A plate inside a drone's motor pod joins the motor below it to the arm above. Datum: rotor axis, x outward along the arm, mm.

- **Motor:** four M4 screws on a 40 circle, at 0°, 90°, 180° and 270°; a 26 pilot rises 1.98 into the plate, to end below the outer clamp, and the spinning shaft's end passes through.
- **Arm clamps, on top:** M3 at (−30, ±18) and (−12.5, ±18); each clamp is 6.35 thick along x.
- **Speed controller, on top:** two M3 standoffs at (17, ±28).
- **Posts for the pod's lid:** M3 at (0, ±40).

Three motor leads come up at radius 35, between 10° and 26°. Cooling air must pass between motor and pod. The pod's inside leaves a radius of 50.

The motor pushes up with 48 N and twists with 1.5 N m. It is sheltered from rain, and weight at the arm's tip counts double. 800 a year.

Everything bolts flat to this plate, so a laser-cut disc does the job: 6061-T6, 2.28 mm thick and 92 mm across, which leaves 4 mm to the pod. It is tumbled and left plain, being sheltered.

The motor sits outboard of its clamps, so the plate bends along the edge of the outer clamp, 9.3 mm from the rotor's axis. The moment there is 48 × 9.3 = 446 N mm. Less the pilot hole and the slots, about 50 mm of width remains, and the stress is near 10 MPa.

Four curved slots, 12 mm wide on a 35 mm radius, let air through and save weight. The largest faces outward, where there are no clamps, and also passes the motor's leads. The others are short and stay clear of the screws.

The pilot hole is 26.3 mm. Standoffs clinch into 4.2 mm holes, so no nuts lie above the spinning motor.

The model, in CadQuery:

```python
"""Motor plate."""

import math
import cadquery as cq

CLEAR = {3: 3.4, 4: 4.5}  # clearance holes
CLINCH_HOLE = 4.2
TUBE_D = 28.575
POD_CLAMP = dict(bore=TUBE_D, high=17.5, half=21.5, bolts=18)
POD_CLAMPS_AT = (-30, -12.5)
MOUNT_T, MOUNT_D = 2.28, 92
MOUNT_VENTS, MOUNT_VENT_R, MOUNT_VENT_W = [(-32, 64), (110, 18), (172, 16), (232, 18)], 35, 12  # start and sweep
LID_SCREWS = [(0, 40), (0, -40)]
ESC_X = 17
ESC_EARS = 28
CARRIER_PILOT = 26
MOTOR_PCD = 40


def polar(radius, angle):
    return radius * math.cos(math.radians(angle)), radius * math.sin(math.radians(angle))


POD_BOLTS = [(x, side * POD_CLAMP["bolts"]) for x in POD_CLAMPS_AT for side in (-1, 1)]
MOTOR_BOLTS = [polar(MOTOR_PCD / 2, a) for a in (0, 90, 180, 270)]
ESC_BOLTS = [(ESC_X, ESC_EARS), (ESC_X, -ESC_EARS)]

plate = (
    cq.Workplane("XY")
    .circle(MOUNT_D / 2)
    .circle((CARRIER_PILOT + 0.3) / 2)
    .extrude(MOUNT_T)
)
for d, places in ((CLEAR[4], MOTOR_BOLTS), (CLINCH_HOLE, ESC_BOLTS), (CLEAR[3], POD_BOLTS + LID_SCREWS)):
    plate = plate.cut(cq.Workplane("XY").pushPoints(places).circle(d / 2).extrude(MOUNT_T))

inner, outer = MOUNT_VENT_R - MOUNT_VENT_W / 2, MOUNT_VENT_R + MOUNT_VENT_W / 2
for start, sweep in MOUNT_VENTS:
    middle, end = start + sweep / 2, start + sweep
    vent = (
        cq.Workplane("XY")
        .moveTo(*polar(inner, start))
        .threePointArc(polar(inner, middle), polar(inner, end))
        .tangentArcPoint(polar(outer, end), relative=False)
        .threePointArc(polar(outer, middle), polar(outer, start))
        .tangentArcPoint(polar(inner, start), relative=False)
        .close()
        .extrude(MOUNT_T)
    )
    plate = plate.cut(vent)

result = plate
```
